- Joins the roof of a drone's cargo box to a leaning side panel, from inside.
- Roof and side meet at 108°. The box is 554 mm long inside its end panels.
- Lengths are from the middle of the box, widths from the inner corner line.
- Hanger bolts: two M5 through the roof, 12 mm from the corner, at ±35 mm.
- Cross bearers under the roof end 23 mm from the corner.
- On the side panel, upright corner angles start 25 mm below the corner.
- In a full climb the loaded lower box pulls about 140 N on this seam.
- Both panels are 1 mm aluminium.
- Outdoor use; 600 a year.

Both legs are 22 mm wide. That clears the bearers by 1 mm and the corner angles by 3 mm, and still leaves room for a rivet row and the bolts.

The angle is cut from 1 mm 5052-H32 and bent once to 108°. This alloy takes the 1.5 mm inside radius without cracking, and at 600 a year a press brake needs no special tool. The length is 552 mm, 1 mm short of each end panel.

Each leg has four 3.3 mm holes for blind rivets, 9 mm from the corner. They stand at ±85 and ±245 mm in the roof, and at ±100 and ±232 mm in the side. The seam's 140 N is then about 35 N a rivet. Two 5.5 mm holes take the hanger bolts, so part of the box's weight goes straight from this angle into the hangers.

The part in FreeCAD (millimetres):

```python
"""Roof angle, drawn upside down: from the middle of the inner corner line, X runs inboard under the roof and Z points down into the box."""

import math
import FreeCAD as App
import Part
from FreeCAD import Vector

CLEAR = {3: 3.4, 4: 4.5, 5: 5.5}  # clearance holes
HANGER_BOLT = (128, 35)
EAVE_BOLT_X = 147
SHEET_T = 1
BOX_TOP, BOX_TOP_W, BOX_L, BOX_LEAN = 357, 320, 554, 18
ANGLE_LEG, BEND_R, RIVET_ROW, RIVET_HOLE = 22, 1.5, 9, 3.3
SIDES = (1, -1)


def sin(degrees):
    return math.sin(math.radians(degrees))


def cos(degrees):
    return math.cos(math.radians(degrees))


def tan(degrees):
    return math.tan(math.radians(degrees))


FLIP = App.Placement(Vector(0, 0, 0), App.Rotation(Vector(1, 0, 0), 180))


def half_width(z, inset=0.0):
    """The box's half width at that height, so far inside its skin."""
    return BOX_TOP_W / 2 + (BOX_TOP - SHEET_T - z) * tan(BOX_LEAN) - inset / cos(BOX_LEAN)


CEILING_Z = BOX_TOP - SHEET_T
EAVE = Vector(half_width(CEILING_Z, SHEET_T), 0, CEILING_Z)
ANGLES = {  # length, angle between the legs, rivets along the first leg and along the second
    "roof": (BOX_L - 2, 90 + BOX_LEAN, (-245, -85, 85, 245), (-232, -100, 100, 232)),
}


def rivet_holes(kind):
    """Each rivet hole of an angle, on its outer faces, with Z pointing out."""
    _, opening, first, second = ANGLES[kind]
    turn = App.Placement(Vector(0, 0, 0), App.Rotation(Vector(0, 1, 0), -opening))
    rows = [[App.Placement(Vector(RIVET_ROW, y, 0), App.Rotation()) for y in row] for row in (first, second)]
    return [place * FLIP for place in rows[0]] + [turn * place for place in rows[1]]


def angle_bar(length, opening):
    """A bent angle along Y: one leg on +X, the other so many degrees from it."""
    leg, far = Vector(cos(opening), 0, sin(opening)), Vector(sin(opening), 0, -cos(opening))
    along, up = Vector(1, 0, 0), Vector(0, 0, 1)
    outer_r = BEND_R + SHEET_T
    bend = outer_r / tan(opening / 2)  # from the corner to where the bend starts
    centre = along * bend + up * outer_r
    to_corner = Vector(-cos(opening / 2), 0, -sin(opening / 2))

    first = Part.makePolygon([along * bend, along * ANGLE_LEG, along * ANGLE_LEG + up * SHEET_T, along * bend + up * SHEET_T])
    inner = Part.Arc(along * bend + up * SHEET_T, centre + to_corner * BEND_R, leg * bend + far * SHEET_T).toShape()
    second = Part.makePolygon([leg * bend + far * SHEET_T, leg * ANGLE_LEG + far * SHEET_T, leg * ANGLE_LEG, leg * bend])
    outer = Part.Arc(leg * bend, centre + to_corner * outer_r, along * bend).toShape()

    section = Part.Face(Part.Wire(first.Edges + [inner] + second.Edges + [outer]))
    return section.extrude(Vector(0, length, 0)).translated(Vector(0, -length / 2, 0))


def riveted_angle(kind):
    holes = []
    for place in rivet_holes(kind):
        hole = Part.makeCylinder(RIVET_HOLE / 2, 3 * SHEET_T, Vector(0, 0, -2 * SHEET_T))
        hole.Placement = place * hole.Placement
        holes.append(hole)
    return angle_bar(*ANGLES[kind][:2]).cut(holes)


EAVE_HOLES = [(EAVE.x - EAVE_BOLT_X, side * HANGER_BOLT[1]) for side in SIDES]

angle = riveted_angle("roof")
angle = angle.cut([Part.makeCylinder(CLEAR[5] / 2, 3 * SHEET_T, Vector(x, y, -SHEET_T)) for x, y in EAVE_HOLES])

result = angle
Part.show(result)
```
